Close the near side of the wrist's fork and hold the free end of its hinge shaft. Datum: the cheek's outer face, measured inward.

The cheek is 40 mm thick with a 45 mm bore. Its face is 98 mm across and has six M5 threads on a 56 mm circle. The shaft, 34.96 mm in diameter, ends 25 mm in. A bolt, M10, runs along its axis and ends 5 mm in; your piece is what it pulls on.

Fifty millimetres in lies a thin shim against a bearing's inner ring. You must press on that shim. Between 43 and 50 mm, a shaft seal for 45 mm runs on your piece.

The hinge carries up to 14 kN across its axis in an emergency stop, about half of it here. This face is in plain view. Build rate: 200 a year.

The piece is a sleeve with a lid. The sleeve, 44.98 mm outside, reaches 50 mm into the fork: its end presses on the shim, its last 7 mm carry the seal, and the rest sits in the cheek and takes half of the hinge's load.

A 35 mm bore, 29 mm deep, supports the shaft's end over 25 mm and leaves a wall of 5 mm. Behind the bore the metal is solid and has an M10 thread, 20 mm deep, for the bolt. The thread doesn't break through the lid, so no dust gets in.

The lid is 96 mm across and 9 mm thick, just inside the cheek's 98 mm face, and six M5 screws sink into it.

I turn it from C45 bar. Outside and bore are cut in one chucking, so that the shaft runs true to the cheek.

The model, in build123d:

```python
"""Pivot cap. z = 0 is the lid's outer face and +Z points into the fork; the cheek's outer face, the brief's datum, is at z = 9."""

import functools
import math
from typing import NamedTuple
from build123d import *

W_FOREARM = 136  # middle plane of forearm, wrist and flange
PLAY = 0.04
EDGE = 0.5  # lead-in chamfer
DRILL_POINT = 140
PITCH = {3: 0.5, 4: 0.7, 5: 0.8, 6: 1, 8: 1.25, 10: 1.5, 12: 1.75, 16: 2}
CLEARANCE = {3: 3.4, 4: 4.5, 5: 5.5, 6: 6.6, 8: 9, 10: 11, 12: 13.5, 16: 17.5}
COUNTERBORE = {5: 10, 6: 11, 8: 15, 10: 18, 12: 20, 16: 26}
UP = (0, 0, 1)
DOWN = (0, 0, -1)


class Holes(NamedTuple):
    """Like holes in one face. way points out of the metal; spots are their mouths."""

    kind: str  # tapped, drilled, reamed, bored, grooved, or faced: the stock over a disc is taken off
    way: tuple
    spots: list
    d: float
    depth: float
    through: bool = False
    head: float = 0  # counterbore or countersink; the width of a groove
    sunk: float = 0  # depth of the counterbore; 0 with a head is a countersink
    pitch: float = 0
    lead: tuple = (EDGE, EDGE)  # width and length of a bore's lead-in
    point: float = DRILL_POINT
    spare: float = 2  # how far the drill goes beyond a reamer


class Turned(NamedTuple):
    """A turned section along Z from start: steps of (diameter, where it ends); grooves of (root diameter, from, to)."""

    outside: list
    inside: list = []
    start: float = 0
    grooves: list = []
    lead: tuple = ()  # one longer lead-in: (whether it is inside, where, its width and length)


def polar(r, angle, at=(0, 0)):
    return at[0] + r * math.cos(math.radians(angle)), at[1] + r * math.sin(math.radians(angle))


def ring(pcd, count, start=0, at=(0, 0)):
    return [polar(pcd / 2, start + k * 360 / count, at) for k in range(count)]


def corners(x, y, at=(0, 0)):
    return [(at[0] + i * x, at[1] + j * y) for i, j in ((1, 1), (-1, 1), (-1, -1), (1, -1))]


def on_z(points, z):
    return [(x, y, z) for x, y in points]


def tapped(way, spots, m, depth, through=False):
    """m: a coarse size, or (diameter, pitch)."""
    d, pitch = (m, PITCH[m]) if m in PITCH else m
    return Holes("tapped", way, spots, d, depth, through, pitch=pitch)


def clear(way, spots, m, depth, sunk=0):
    return Holes("drilled", way, spots, CLEARANCE[m], depth, True, COUNTERBORE[m] if sunk else 0, sunk)


ORIGIN = [(0, 0)]
PIVOT_BEARING = (35, 62, 18)
PIVOT_SEAL = (45, 62, 7)
PIVOT_SPAN = 12
PIVOT_SHIM = (35, 45, 1)
W_FORK = (W_FOREARM - 62, W_FOREARM + 75)
PIVOT_SCREWS = ring(56, 6, 30)
PIVOT_HEAD, PIVOT_HEADS = 9, (72, 96)
PIVOT_SHOULDERS = [PIVOT_HEAD + abs(w - W_FOREARM) - PIVOT_SPAN / 2 - PIVOT_BEARING[2] - shim for w, shim in zip(W_FORK, (0, PIVOT_SHIM[2]))]
PIVOT_CAP = Turned([(PIVOT_HEADS[1], PIVOT_HEAD), (PIVOT_SEAL[0] - PLAY / 2, PIVOT_SHOULDERS[1])], [(0, 30), (PIVOT_BEARING[0], PIVOT_SHOULDERS[1])])
PIVOT_HOLES = clear(DOWN, on_z(PIVOT_SCREWS, 0), 5, PIVOT_HEAD, 5.5)
PIVOT_TIE_TAP = tapped(UP, on_z(ORIGIN, PIVOT_CAP.inside[0][1]), 10, 20)


def outline(points):
    """A closed outline through (x, y) or (x, y, corner radius)."""
    anticlockwise = sum(a[0] * b[1] - a[1] * b[0] for a, b in zip(points, [*points[1:], points[0]])) > 0
    with BuildSketch() as sketch:
        Polygon(*[p[:2] for p in points][:: 1 if anticlockwise else -1], align=None)
        for x, y, r in (p for p in points if len(p) > 2):
            fillet(sketch.vertices().sort_by_distance((x, y, 0))[0], r)
    return sketch.sketch


@functools.cache
def spun(*points):
    """A solid of revolution about Z through (r, z) or (r, z, corner radius)."""
    with BuildPart() as body:
        revolve(Plane.XZ * outline(points), Axis.Z)
    return body.part


def drill_depth(holes):
    """How far the drill's full diameter goes in a blind hole."""
    return holes.depth + {"tapped": 2 * holes.pitch, "reamed": holes.spare}.get(holes.kind, 0)


def drill_size(holes):
    return {"tapped": round(holes.d - holes.pitch, 1), "reamed": holes.d - 0.2}.get(holes.kind, holes.d)


def point_length(d, point=DRILL_POINT):
    return d / 2 / math.tan(math.radians(point / 2))


def hole_section(holes):
    r, depth = holes.d / 2, holes.depth
    if holes.kind == "faced":
        return (0, depth + 2), (r, depth + 2), (r, 0), (0, 0)
    if holes.kind == "grooved":
        return tuple(corners(holes.head / 2, (depth + 1) / 2, (r, (1 - depth) / 2)))
    if holes.kind in ("bored", "reamed"):
        width, length = holes.lead if holes.kind == "bored" else (0.3, 0.3)
        mouth = [(r + width, 0), (r, -length)]
    elif holes.sunk:
        mouth = [(holes.head / 2, 0), (holes.head / 2, -holes.sunk), (r, -holes.sunk)]
    else:
        mouth = [(holes.head / 2, 0), (r, r - holes.head / 2)] if holes.head else [(r, 0)]
    if holes.through or holes.kind == "bored":
        floor = [(r, -depth - holes.through), (0, -depth - holes.through)]
    else:
        core, end = drill_size(holes) / 2, drill_depth(holes)
        floor = [(r, -depth), *([(core, -depth), (core, -end)] if core < r else []), (0, -end - point_length(2 * core, holes.point))]
    return (0, 1), (mouth[0][0], 1), *mouth, *floor


def mouths(holes, lift=0):
    """A place at each hole, lift above its mouth."""
    return [Plane(Vector(spot) + Vector(holes.way) * lift, z_dir=holes.way).location for spot in holes.spots]


def machine(*groups):
    """Cuts groups of holes, bores and faces into the piece that is being built."""
    add([at * spun(*hole_section(holes)) for holes in groups for at in mouths(holes)], mode=Mode.SUBTRACT)


def contour(steps, start, inside=False, lead=()):
    """(r, z) along one side of a turned section, with every outer corner broken."""
    points, way = [], -1 if inside else 1
    for k, (d, end) in enumerate(steps):
        for z, along, other in ((start, 1, k - 1), (end, -1, k + 1)):
            proud = d and (not 0 <= other < len(steps) or way * (d - steps[other][0]) > 2 * EDGE)
            width, length = lead[2] if lead[:2] == (inside, z) else (EDGE, EDGE)
            points += [(d / 2 - way * width, z), (d / 2, z + along * length)][::along] if proud else [(d / 2, z)]
        start = end
    return points


def turned(section):
    """Revolves a turned section, with its grooves."""
    outside = contour(section.outside, section.start, False, section.lead)
    inside = contour(section.inside or [(0, section.outside[-1][1])], section.start, True, section.lead)
    while inside[1][0] == 0 and len(inside) > 2 and inside[0][1] == section.start and inside[2][0] == 0:
        inside.pop(1)
    revolve(Plane.XZ * outline(outside + inside[::-1]), Axis.Z)
    for root, start, end in section.grooves:
        add(spun((root / 2, start), (root / 2 + 6, start), (root / 2 + 6, end), (root / 2, end)), mode=Mode.SUBTRACT)


with BuildPart() as cap:
    turned(PIVOT_CAP)
    machine(PIVOT_HOLES, PIVOT_TIE_TAP)

result = cap.part
```
